Filled jars have to slide from a conveyor onto a turning disc, and you're designing the fixed bridge between the two. Take the disc's axis as the datum, with x pointing toward the conveyor.

The disc is 500 mm across. The gap to its rim should be 4 mm at most, and nothing may touch it. The bridge is welded on top of a 10 mm round stainless bar that runs crosswise at x 260.3; flats at its ends, let into the posts, keep it from turning. The bar's height is adjustable, so your thickness is free. Two 20 mm posts stand either side at x 258.8, with 115 mm between their facing sides.

The conveyor is pushed up to your outer edge, which should lie no further out than x 330. Jars are 50 to 100 mm in diameter and press with up to 15 N, at worst right at that outer edge. Sticky spills, wiped off daily. We build 300 a year.

The bar lies close to the disc, so nearly the whole plate hangs out toward the conveyor. I make it 65 mm long, ending at x 318.5, which is 58 mm beyond the bar. A flat sheet would give by about 0.2 mm there under 15 N, so I fold a 12 mm lip down along each side. The lips are 44 mm long and butt against the bar, where they can be welded.

The nose is cut to a hollow radius of 253.5 mm, which keeps an even 3.5 mm gap along the rim. The width is 83 mm. It carries a 100 mm jar with a little overhang and leaves 16 mm to each post for a cloth.

Stainless 304 in 1.5 mm slides well, wipes clean and welds to the bar. Laser cutting gives the hollow nose without a tool, and two folds finish the part. Relief slots, 1.5 mm wide, at the ends of each lip keep the sheet from tearing at the bends.

Left square, the plate's four corners and the lips' outer lower corners could cut the hand that wipes there daily, so I round them to 2 mm. The laser cuts these roundings with the outline, and all edges are deburred before the sheet is folded. At the nose the rounding opens the gap past 4 mm only in the last millimetre at either side, where a jar still has the rest of the nose to ride on.

The model, in CadQuery:

```python
"""Transfer plate. The top face lies on z = 0, with the middle of the hollow nose at the origin.
Here x points toward the disc, against the brief's x: the conveyor is at -x."""

import math
import cadquery as cq

DISC_D = 500
RAIL_ID = 515
RAIL_T = 2
ENTRY_W = 115  # between the posts' facing sides: passes a 110 mm container
POST_D = 20
POST_FLAT = 8
PLATE_W, PLATE_L, PLATE_T = 83, 65, 1.5
PLATE_GAP = 3.5  # to the disc's rim
LIP_L = 44
LIP_RELIEF_W, LIP_RELIEF_DEEP = 1.5, 3.8  # the brake wants the notches a sheet wide and past the bend
LIP_H = 12
CORNER_R = 2  # of the corners that a wiping hand meets; all edges are deburred before folding
BAR_D, BAR_OUT = 10, 1.5  # the bar lies outboard of the posts' axes, clear of the plate's nose
POST_R = RAIL_ID / 2 + RAIL_T + POST_FLAT
ENTRY_POST_Y = (ENTRY_W + POST_D) / 2
ENTRY_POST_ANGLE = math.degrees(math.asin(ENTRY_POST_Y / POST_R))
BAR_X = -POST_R * math.cos(math.radians(ENTRY_POST_ANGLE)) - BAR_OUT
PLATE_R = DISC_D / 2 + PLATE_GAP
LIP_END = BAR_X - BAR_D / 2 + PLATE_R  # the lips butt against the bar


def channel(width, height, t, length):
    """A sheet with both edges folded down, at an inside radius of one thickness. Its top lies on z = 0.
    It runs from x = 0 to -length, where the lips' lower corners are rounded."""
    outer = (
        cq.Workplane("YZ")
        .center(0, -height / 2)
        .rect(width, height)
        .extrude(-length)
        .edges("|X and >Z")
        .fillet(2 * t)
    )
    inner = (
        cq.Workplane("YZ")
        .center(0, -(height + t) / 2)
        .rect(width - 2 * t, height - t)
        .extrude(-length)
        .edges("|X and >Z")
        .fillet(t)
    )
    return outer.cut(inner).edges("<X and <Z").fillet(CORNER_R)


def flat_plate():
    """The flat of the transfer plate, with the middle of the hollow nose at the origin."""
    return (
        cq.Workplane("XY")
        .rect(2 * PLATE_L, PLATE_W)
        .extrude(-PLATE_T)
        .moveTo(PLATE_R, 0)
        .circle(PLATE_R)
        .cutBlind(-PLATE_T)
        .edges("|Z")  # the four corners, before the lips' strips and slots add more
        .fillet(CORNER_R)
        .pushPoints([(LIP_END - LIP_L / 2, y) for y in (-PLATE_W / 2, PLATE_W / 2)])
        .rect(LIP_L, 4 * PLATE_T)  # the bends take these strips
        .cutBlind(-PLATE_T)
        .pushPoints([
            (x, y)
            for x in (LIP_END - LIP_L - LIP_RELIEF_W / 2, LIP_END + LIP_RELIEF_W / 2)
            for y in (-PLATE_W / 2, PLATE_W / 2)
        ])
        .slot2D(2 * LIP_RELIEF_DEEP, LIP_RELIEF_W, 90)  # bend reliefs
        .cutBlind(-PLATE_T)
    )


plate = flat_plate().union(channel(PLATE_W, LIP_H, PLATE_T, LIP_L).translate((LIP_END, 0, 0)))

result = plate
```
